This pinion passes torque from a wheel below to a wheel beside it, in a greased servo gearbox. Datum: the top face of its lower bush, z up.

Both bushes have 2.00 bores, 2.5 deep to a closed end. The lower runs down from z 0, the upper up from z 5.0. Allow 0.15 of end play.

The input wheel is hardened to 60 HRC. Its hub is 1.8 thick, from z 0, and must turn with the pinion. The output wheel's axis is 8.85 away: 49 teeth, module 0.3, 25 degrees, shift -0.4, thinned by 0.015, face from z 2.1 to 4.8. Aim for 0.03 backlash.

At stall the output mesh carries 197 N, and the upper bush takes about 150 N sideways. Speed 890 rpm, both directions. The yearly need is 20,000.

With 49 teeth opposite and 8.85 between centres, ten remain for the pinion. Even with a +0.4 shift its roots are only 2.49 across. A 2 mm bore would leave a 0.25 rim, so it is solid and turns on pivots of its own.

The pivots are ground to 1.98 and are 2.3 long, which keeps them off the closed ends of the bushes. The upper one bends at 150 x 1.2 / 0.76, about 240 MPa. The body is 4.85 long, which gives the end play.

I turn and hob it from 16MnCr5 and case-harden the working teeth. The lowest 1.8 is turned down to 3.3 and stays soft. The hard wheel can then be pressed on and will size those teeth itself, and it stops against the full teeth above.

CAD program (build123d, mm):

```python
"""Pinion 2."""

import math
from collections import namedtuple
from build123d import *

LEAD_IN = 0.2
SEAT_LEAD = 0.3
Gear = namedtuple("Gear", "module teeth shift angle backlash topped filled", defaults=(0, 0))
PINION_2 = Gear(0.3, 10, 0.4, 25, 0.015, 0.15)


def tip_d(gear):
    return gear.module * (gear.teeth + 2 + 2 * gear.shift - 2 * gear.topped)


def root_d(gear):
    return gear.module * (gear.teeth - 2.5 + 2 * gear.shift + 2 * gear.filled)


PIVOT_D = 1.98
PIVOT_L = 2.3
EDGE_BREAK = 0.1
PINION_2_L = 4.85
HAT_ROOF = 1.8
STUB_2 = 3.3
CUT = Mode.SUBTRACT


def polar(radius, degrees):
    return radius * math.cos(math.radians(degrees)), radius * math.sin(math.radians(degrees))


def layer(sketch, z0, z1, mode=Mode.ADD):
    """Extrudes a plan between two heights."""
    extrude(Pos(0, 0, z0) * sketch, amount=z1 - z0, dir=(0, 0, 1), mode=mode)


def discs(d, places=((0, 0),)):
    with BuildSketch() as plan:
        with Locations(*places):
            Circle(d / 2)
    return plan.sketch


def turned(points):
    """A half section (radius, height), to be revolved about z."""
    with BuildSketch(Plane.XZ) as section:
        with BuildLine():
            Polyline(*points, close=True)
        make_face()
    return section.sketch


def lead_in(d, places, z, into, size=SEAT_LEAD):
    """Chamfers the mouths of bores that go up (into = 1) or down (-1) from a face at z."""
    for x, y in places:
        cone = turned([(0, z), (d / 2 + size, z), (d / 2, z + into * size), (0, z + into * size)])
        revolve(Pos(x, y) * cone, Axis((x, y, 0), (0, 0, 1)), mode=CUT)


def half_tooth(gear, radius):
    """Half the angle of an involute tooth at a radius, in degrees."""
    pressure = math.radians(gear.angle)
    pitch_r = gear.module * gear.teeth / 2
    thickness = gear.module * (math.pi / 2 + 2 * gear.shift * math.tan(pressure)) - gear.backlash
    roll = math.acos(min(1, pitch_r * math.cos(pressure) / radius))
    return math.degrees(thickness / (2 * pitch_r) + math.tan(pressure) - pressure - math.tan(roll) + roll)


def teeth(gear):
    """A spur gear's outline, with one tooth on +x."""
    root, tip = root_d(gear) / 2, tip_d(gear) / 2
    start = max(root, gear.module * gear.teeth / 2 * math.cos(math.radians(gear.angle)))
    pitch = 360 / gear.teeth
    with BuildSketch() as plan:
        with BuildLine():
            for at in (k * pitch for k in range(gear.teeth)):
                rising, falling = ([polar(r, at + side * half_tooth(gear, r)) for r in (start, (start + tip) / 2, tip)] for side in (-1, 1))
                foot = half_tooth(gear, root)
                ThreePointArc(*rising)
                ThreePointArc(rising[2], polar(tip, at), falling[2])
                ThreePointArc(*falling)
                ThreePointArc(polar(root, at + foot), polar(root, at + pitch / 2), polar(root, at + pitch - foot))
                if start > root:
                    Line(polar(root, at - foot), rising[0])
                    Line(falling[0], polar(root, at + foot))
        make_face()
    return plan.sketch


AXIS = [(0, 0)]


def pinion_outline(gear, length, stub_d, stub_l, end_chamfer=EDGE_BREAK):
    """A pinion's blank as (radius, height), from the foot up: a stub with a lead-in, which keys into the wheel, and the working teeth."""
    stub, tip = stub_d / 2, tip_d(gear) / 2
    return [(stub - LEAD_IN, 0), (stub, LEAD_IN), (stub, stub_l), (tip, stub_l), (tip, length - end_chamfer), (tip - end_chamfer, length)]


PINION_2_OUTLINE = [(PIVOT_D / 2 - LEAD_IN, -PIVOT_L), (PIVOT_D / 2, LEAD_IN - PIVOT_L), (PIVOT_D / 2, 0), *pinion_outline(PINION_2, PINION_2_L, STUB_2, HAT_ROOF),
                    (PIVOT_D / 2, PINION_2_L), (PIVOT_D / 2, PINION_2_L + PIVOT_L - LEAD_IN), (PIVOT_D / 2 - LEAD_IN, PINION_2_L + PIVOT_L)]


def cut_teeth(gear, z0, z1):
    """Cuts the gaps between a gear's teeth out of its blank, whose rim becomes their tips."""
    with BuildSketch() as gaps:
        Circle(tip_d(gear))
        add(teeth(gear._replace(topped=gear.topped - 0.05)), mode=CUT)
    layer(gaps.sketch, z0, z1, CUT)


gear = PINION_2
outline = PINION_2_OUTLINE
bore = None

foot, top = outline[0][1], outline[-1][1]
with BuildPart() as pinion:
    revolve(turned([(0, foot), *outline, (0, top)]), Axis.Z)
    cut_teeth(gear, foot, top)
    if bore:
        layer(discs(bore), foot, top, CUT)
        lead_in(bore, AXIS, foot, 1, EDGE_BREAK)
        lead_in(bore, AXIS, top, -1, EDGE_BREAK)

result = pinion.part
```
